- Hangs a jar lantern from its carrying handle, and carries the pivot of a small switch arm.
- Datum: jar axis and foot; x points to the switch, y to the side.
- Glass: neck 80 ±0.5 mm. Bead 84 mm across, centred at height 144 mm, to pull up against. It must go on over bead and thread, 84.2 mm at most. Below height 138.5 mm the neck flares into a shoulder, 88 mm across at height 130 mm and 97 mm at 120.5 mm, which the wire must clear.
- Handle: two eyes of 2 mm wire, 6 mm bore, at y = ±48.5 mm and height 144.5 mm, turning about the y direction.
- Switch arm: a 2 mm bar along y at x = 56 mm, height 171.5 mm, turning 270°. The inner faces of its legs are 18.4 mm apart. The arm must stay put against 0.4 N mm.
- A screw lid, 89 mm across, lifts off upwards from height 149.7 mm.
- Proof load: 25 N upwards at each handle eye.
- Outdoors, wet.
- 200,000 a year.

One length of 2 mm stainless spring wire, type 301, does both jobs. It comes off a CNC bender as straights and arcs.

The hoop is bent to 40.3 mm centreline radius, 0.7 mm less than its seat on the neck, so it grips once closed. Seated, its bore is 80 mm, which leaves 2 mm a side under the bead.

Two loops reach out to 52.5 mm for the handle's eyes. Their inner bends also stop those eyes from sliding in under load.

At the front one end drops, turns outward and rises. The other hooks round it and rises beside it. That closes the hoop with no separate clasp, and the two ends become the arm's uprights. Their outer faces are 19 mm apart against 18.4 mm between the arm's legs, so they press and hold it by friction.

Each upright ends in an eye of 4.6 mm bore, closed to a 1.2 mm gap that the 2 mm bar can't leave. It can't enter there either, so the eyes come off the bender more than 2 mm open and are closed, as drawn, once the bar lies in them.

The model, in OpenSCAD:

```openscad
// Collar.

$fn = 96;

WIRE = 2;  // spring-hard stainless
COLLAR_R = 41;
COLLAR_Z = 141.15;
FRONT_Z = 139;
COLLAR_GRIP = 0.7;  // the hoop is bent so much inside its seat: hooked, it pulls with 15 N and grips the neck
LOOP_IN = 3;  // the handle's pivots stand out from the hoop
LOOP_OUT = 11.5;
LOOP_TOP = 144.5;
LOOP_FOOT = 133.5;
DROP_X = 47;  // clasp
DROP_Z = 130.5;
HOOK_X = 52;
HOOK_Y = -9;
HOOK_Z = 127;
EYE_X = 56;  // eyes of the uprights
EYE_Y = 8.5;
EYE_Z = 171.5;
EYE_R = 3.3;
EYE_WRAP = 230;  // they close to 1.2, so that the arm's bar stays in
EYE_TAIL = 3.3;

function unit(v) = v / norm(v);
function reverse(list) = [for (i = [len(list) - 1 : -1 : 0]) list[i]];
function xyz(row) = [row[0], row[1], row[2]];

// Steps of an arc, finer on large radii.
function steps(radius, turn) = ceil(turn / 360 * max($fn, 6 * radius));

// One rounded corner, as pairs of point and direction.
function bend(before, corner, after, radius) =
    let (
        back = unit(before - corner),
        ahead = unit(after - corner),
        half = acos(back * ahead) / 2,
        first = corner + back * radius / tan(half),
        centre = corner + unit(back + ahead) * radius / sin(half),
        inward = (centre - first) / radius,
        turn = 180 - 2 * half,
        n = steps(radius, turn)
    )
    [for (i = [0 : n])
        let (a = turn * i / n)
        [centre - radius * (inward * cos(a) + back * sin(a)), inward * sin(a) - back * cos(a)]];

// The bends of a centre line from a table of x, y, z and bend radius.
function bends(corners) =
    [for (i = [1 : len(corners) - 2])
        each bend(xyz(corners[i - 1]), xyz(corners[i]), xyz(corners[i + 1]), corners[i][3])];

// An eye parallel to XZ: a curl, then the end of a straight tail.
function eye(centre, radius, arc, tail) =
    let (
        n = steps(radius, arc),
        curl = [for (i = [0 : n])
            let (a = arc * i / n)
            [centre + radius * [cos(a), 0, sin(a)], [-sin(a), 0, cos(a)]]],
        end = curl[n]
    )
    [each curl, [end[0] + end[1] * tail, end[1]]];

// The corner where the hoop's tangents at two angles meet.
function round_neck(radius, first, last, z, bend) =
    let (reach = radius / cos((last - first) / 2), angle = (first + last) / 2)
    [reach * cos(angle), reach * sin(angle), z, is_undef(bend) ? radius : bend];

// One wire: upright, hook, hoop with two loops, and the other upright.
function collar_line() =
    let (
        hoop = COLLAR_R - COLLAR_GRIP,
        post = EYE_X + EYE_R,
        inner = -COLLAR_R - LOOP_IN,
        outer = -COLLAR_R - LOOP_OUT,
        side = [
            round_neck(hoop, -105, -83, COLLAR_Z, 3),
            [-0.3, inner, LOOP_TOP, 2.5],
            [0, outer, LOOP_TOP, 4],  // pivot loop
            [0, outer, LOOP_FOOT, 4],
            [0.5, inner - 0.5, LOOP_FOOT, 3],
            [1, -hoop - 1.3, FRONT_Z, 2.5],
            round_neck(hoop, -82, -36, FRONT_Z)
        ],
        neck = [
            for (c = reverse(side)) [c[0], -c[1], c[2], c[3]],
            round_neck(hoop, 105, 255, COLLAR_Z),
            each side
        ],
        near = [  // drops, turns and rises
            [DROP_X, -5.5, 143, 2.5],
            [DROP_X, -5, DROP_Z, 5],
            [58.5, -6.5, DROP_Z, 5.5],
            [post, -EYE_Y, EYE_Z - 5, 10],
            [post, -EYE_Y, EYE_Z]
        ],
        far = [  // hooks round the near end
            [45, 8, 140, 3],
            [HOOK_X, 2, HOOK_Z, 4],
            [HOOK_X, HOOK_Y, HOOK_Z, 2.4],
            [HOOK_X, HOOK_Y + 1.7, 132.3, 3],
            [51, 3.5, 137, 5],
            [post, EYE_Y, EYE_Z - 5, 10],
            [post, EYE_Y, EYE_Z]
        ],
        far_eye = eye([EYE_X, EYE_Y, EYE_Z], EYE_R, EYE_WRAP, EYE_TAIL),
        near_eye = eye([EYE_X, -EYE_Y, EYE_Z], EYE_R, EYE_WRAP, EYE_TAIL)
    )
    [
        for (p = reverse(far_eye)) [p[0], -p[1]],
        each bends([each reverse(far), each neck, each near]),
        each near_eye
    ];

// The part of v that is square to a direction.
function across(v, direction) = unit(v - direction * (v * direction));

// A round wire along pairs of point and direction; it starts square to Y.
module wire(line, d) {
    n = $fn;
    count = len(line);
    sides = [for (i = 0, u = [0, 1, 0];
                  i < count;
                  i = i + 1, u = i < count ? across(u, line[i][1]) : u) u];
    points = [for (i = [0 : count - 1])
        let (u = sides[i], v = cross(line[i][1], u))
        for (j = [0 : n - 1])
            line[i][0] + d / 2 * (u * cos(360 * j / n) + v * sin(360 * j / n))];
    skin = [for (i = [0 : count - 2], j = [0 : n - 1])
        let (a = i * n + j, b = i * n + (j + 1) % n)
        each [[a, a + n, b + n], [a, b + n, b]]];
    start = [for (j = [0 : n - 1]) j];
    end = [for (j = [n - 1 : -1 : 0]) (count - 1) * n + j];
    polyhedron(points = points, faces = [start, each skin, end], convexity = 10);
}

wire(collar_line(), WIRE);
```
